Design the upright pivot of a robotic mower's front caster. From the underside of the fork's plate (the datum) upward, it passes through the plate (3.04 mm thick, 12.2 mm hole), a 4 mm spacer, a bearing with 12 mm bore and 6 mm width, a 27 mm spacer and a second such bearing. A washer for M6, 17 mm across and 3 mm thick, closes the stack, and must clamp it without touching the pivot itself. The 80 mm caster wheel turns with its centre 26 mm behind the pivot and 45 mm below the datum. The worst knock is 140 N, level, at the ground 85 mm below the datum. Wet grass reaches the lower end; 80,000 pieces a year.

The knock bends the pivot most at the lower bearing, whose middle is 95 mm above the ground: 140 N × 95 mm = 13.3 N m. A solid 12 mm section has 168 mm³, so the stress is 79 MPa, which plain cold-heading steel takes easily.

A headed pin suits the number: C10C wire is upset to a head, then drilled, tapped and zinc-plated, with hardly any waste. The shank is 11.97 mm, which slides into the 12 mm bearings.

The head is 24 mm across and 3 mm high. It carries the fork's plate on a wide ring, and still clears the wheel by about 4 mm.

The stack is 46.04 mm high and the shank 45.5 mm long. The washer therefore lands on the upper bearing and clamps everything up to the head. The M6 thread is 15 mm deep. Its tapping hole ends 18 mm below the top, far above the lower bearing, so the most loaded section stays solid.

CAD program (CadQuery, mm):

```python
"""Caster stem. Drawn with its head's bearing face at z = 0."""

import cadquery as cq

TOWER_Z = 131
FORK_T = 3.04
FORK_TOP = 88
STEM_D, STEM_L, STEM_TAP, STEM_HEAD = 11.97, round(TOWER_Z - FORK_TOP + FORK_T - 0.5, 1), 15, (24, 3)

head_d, head_h = STEM_HEAD

stem = (
    cq.Workplane("XY", origin=(0, 0, -head_h))
    .circle(head_d / 2)
    .extrude(head_h)
    .faces(">Z")
    .workplane()
    .circle(STEM_D / 2)
    .extrude(STEM_L)
    .faces(">Z")
    .edges()
    .chamfer(1)
    .faces(">Z")
    .workplane()
    .hole(6, STEM_TAP)
    .faces(">Z")
    .workplane()
    .hole(5, STEM_TAP + 3)
)

result = stem
```
